The middle shaft of a two-stage gear drive takes up to 13 Nm from one wheel and drives another, 2.5 times slower. All stations are in mm from the front face of the case. Two 9 x 24 x 7 bearings sit at 7 to 14 and 56 to 63. The driving wheel comes as a finished gear: bore 14, width 12, at 16.5 to 28.5, with a 5 x 5 x 10 key, its edges chamfered 0.4. The driven wheel has 45 teeth of module 1, 20 degrees, shifted by -0.3, and runs 31.5 away from 29.5 to 51.5. The tooth forces are 630 and 1,420 N, in either direction, at 750 rpm in grease. The rear bearing must be held on by a 12 mm washer at the shaft's end. Teeth cannot be ground here after hardening. Plan for 300 shafts a year.

The driven wheel's 45 teeth at 2.5:1 call for a pinion of 18. Its root is 16.1 mm across, too small to bore out and key on a shaft that also carries a 14 mm wheel, so pinion and shaft are one piece.

That also gives the wheel its stop: it is pressed on from the front, against the end of the pinion. The seat is up to 0.04 mm oversize, and a keyseat with 0.5 mm corner radii backs it up. The key's 0.4 mm chamfers ride on those radii, so it sits up to 0.1 mm high, within the 0.3 mm of room that DIN 6885 leaves above it. The pinion is 23.5 mm long, so the 22 mm wheel always has full contact.

The shaft is turned from 16MnCr5 and hobbed, and only the teeth are carburised. The journals and the wheel seat are then ground between centres; reliefs 0.2 mm deep let the grinding wheel run out. A 12 mm body forms the shoulder for each bearing. An M4 thread in the rear centre hole takes the screw for the end washer.

The part in CadQuery (millimetres):

```python
"""Intermediate pinion shaft."""

from math import acos, cos, degrees, radians, sin, tan
import cadquery as cq

PRESSURE_ANGLE, SHIFT, BACKLASH = 20, 0.3, 0.06  # pinions +, wheels -; backlash comes off each gear, with room for the quench
WIDTH_1 = 12
MODULE_2 = 1
PINION_2 = 18
WIDTH_2 = 22
WHEEL_1_Y, WHEEL_2_Y = 16.5, 29.5
WHEEL_1_BORE = 14
KEY_5 = (5, 3, 2.3)
KEYWAY_R = 0.5
KEY_1_L = 10
KEY_1_Y = 22.2
PRESS = 0.04
SEAT_FIT = 0.009
LEAD = 0.5
EDGE = 0.5
RELIEF_W, RELIEF_DEEP = 1.2, 0.2  # grinding reliefs
CENTRE_D, CENTRE_PILOT, CENTRE_DEEP = 3.4, 1.6, 3.5  # DIN 332 A centre holes
B609 = (9, 24, 7, 13.8)
MID_FRONT_Y = 7
MID_REAR_Y = 56
MID_BODY_D, END_M4_DEEP, END_CONE_D = 12, 12, 5  # a screw in the rear centre hole keeps the rear bearing on its shoulder
MID_ENDS = (MID_FRONT_Y, MID_REAR_Y + B609[2])
PINION_2_Y = (WHEEL_1_Y + WIDTH_1, WHEEL_2_Y + WIDTH_2 + 0.5)


def polar(r, angle):
    return cq.Vector(r * cos(radians(angle)), r * sin(radians(angle)), 0)


def turned(points):
    """A round piece along z, from the (radius, z) corners of its half section."""
    return cq.Workplane("XZ").polyline(points).close().revolve(360, (0, 0, 0), (0, 1, 0))


def tip_radius(module, teeth, shift):
    return module * (teeth / 2 + 1 + shift)


def tooth_gaps(module, teeth, shift, z, length):
    """All that the hob takes from a blank, with a tooth on +x: involute flanks and rounded roots."""
    alpha, pitch_r = radians(PRESSURE_ANGLE), module * teeth / 2
    base, top, root = pitch_r * cos(alpha), tip_radius(module, teeth, shift) + 0.15, pitch_r - module * (1.25 - shift)
    thickness = module * (radians(90) + 2 * shift * tan(alpha)) - BACKLASH

    def half_gap(r):
        roll = acos(min(base / r, 1))
        return 180 / teeth - degrees(thickness / (2 * pitch_r) + tan(alpha) - alpha - tan(roll) + roll)

    foot = root + 0.3 * module
    radii = [foot + (top - foot) * k / 5 for k in range(6)]
    toe = half_gap(foot) - degrees(0.28 * module / root)

    def flank(side):
        return cq.Edge.makeSpline([polar(r, side * half_gap(r)) for r in radii])

    def fillet(side):
        return cq.Edge.makeTangentArc(polar(root, side * toe), polar(1, side * (toe + 90)), polar(foot, side * half_gap(foot)))

    apex = cq.Vector(top + 0.5, 0, 0)
    outline = cq.Wire.assembleEdges([
        cq.Edge.makeLine(polar(root, -toe), polar(root, toe)),
        fillet(1),
        flank(1),
        cq.Edge.makeLine(polar(top, half_gap(top)), apex),
        cq.Edge.makeLine(apex, polar(top, -half_gap(top))),
        flank(-1),
        fillet(-1),
    ])
    gap = cq.Solid.extrudeLinear(outline, [], cq.Vector(0, 0, length)).moved(cq.Location(cq.Vector(0, 0, z)))
    return cq.Workplane("XY").newObject(
        [gap.rotate(cq.Vector(0, 0, 0), cq.Vector(0, 0, 1), (k + 0.5) * 360 / teeth) for k in range(teeth)]
    )


def relief(d, start, stock_r):
    """A grinding relief in a seat of diameter d, from the seat's surface toward a shoulder behind it."""
    return [(stock_r, start - RELIEF_W), (d / 2 - RELIEF_DEEP, start - RELIEF_W), (d / 2 - RELIEF_DEEP, start)]


def relief_behind(d, start, stock_r):
    """The same, from a shoulder in front of the seat."""
    return [(d / 2 - RELIEF_DEEP, start), (d / 2 - RELIEF_DEEP, start + RELIEF_W), (stock_r, start + RELIEF_W)]


def centre_hole(end, way, d=CENTRE_D):
    cone = (d - CENTRE_PILOT) / 2 / tan(radians(30))
    return turned([(0, end), (d / 2, end), (CENTRE_PILOT / 2, end + way * cone), (CENTRE_PILOT / 2, end + way * (CENTRE_DEEP - 0.5)),
                   (0, end + way * CENTRE_DEEP)])


def keyseat_room(d, key, length, middle):
    """The room of a keyseat on the +x side of a shaft."""
    floor = cq.Plane(origin=(d / 2 - key[1], 0, middle), xDir=(0, 0, 1), normal=(1, 0, 0))
    return cq.Workplane(floor).slot2D(length, key[0]).extrude(key[0]).faces("<X").edges().fillet(KEYWAY_R)


def intermediate_profile():
    journal, seat, body = (B609[0] + SEAT_FIT) / 2, (WHEEL_1_BORE + PRESS) / 2, MID_BODY_D / 2
    tip, (first, last), (front, rear) = tip_radius(MODULE_2, PINION_2, SHIFT), PINION_2_Y, MID_ENDS
    shoulder = MID_FRONT_Y + B609[2]
    return [(journal - LEAD, front), (journal, front + LEAD), *relief(B609[0], shoulder, journal), (body, shoulder), (body, WHEEL_1_Y - LEAD),
            (seat - 0.2, WHEEL_1_Y - LEAD), (seat, WHEEL_1_Y), *relief(WHEEL_1_BORE, first, seat),
            (tip - EDGE, first), (tip, first + EDGE), (tip, last - EDGE), (tip - EDGE, last), (body + 1, last), (body, last + 1), (body, MID_REAR_Y),
            *relief_behind(B609[0], MID_REAR_Y, journal), (journal, rear - LEAD), (journal - LEAD, rear)]


screw_hole = cq.Workplane("XY", origin=(0, 0, MID_ENDS[1])).circle(4 / 2).extrude(-END_M4_DEEP)

result = (
    turned([(0, MID_ENDS[0]), *intermediate_profile(), (0, MID_ENDS[1])])
    .cut(tooth_gaps(MODULE_2, PINION_2, SHIFT, PINION_2_Y[0] - 1, WIDTH_2 + 4))
    .cut(keyseat_room(WHEEL_1_BORE, KEY_5, KEY_1_L, KEY_1_Y))
    .cut(centre_hole(MID_ENDS[0], 1))
    .cut(centre_hole(MID_ENDS[1], -1, END_CONE_D))
    .cut(screw_hole)
)
```
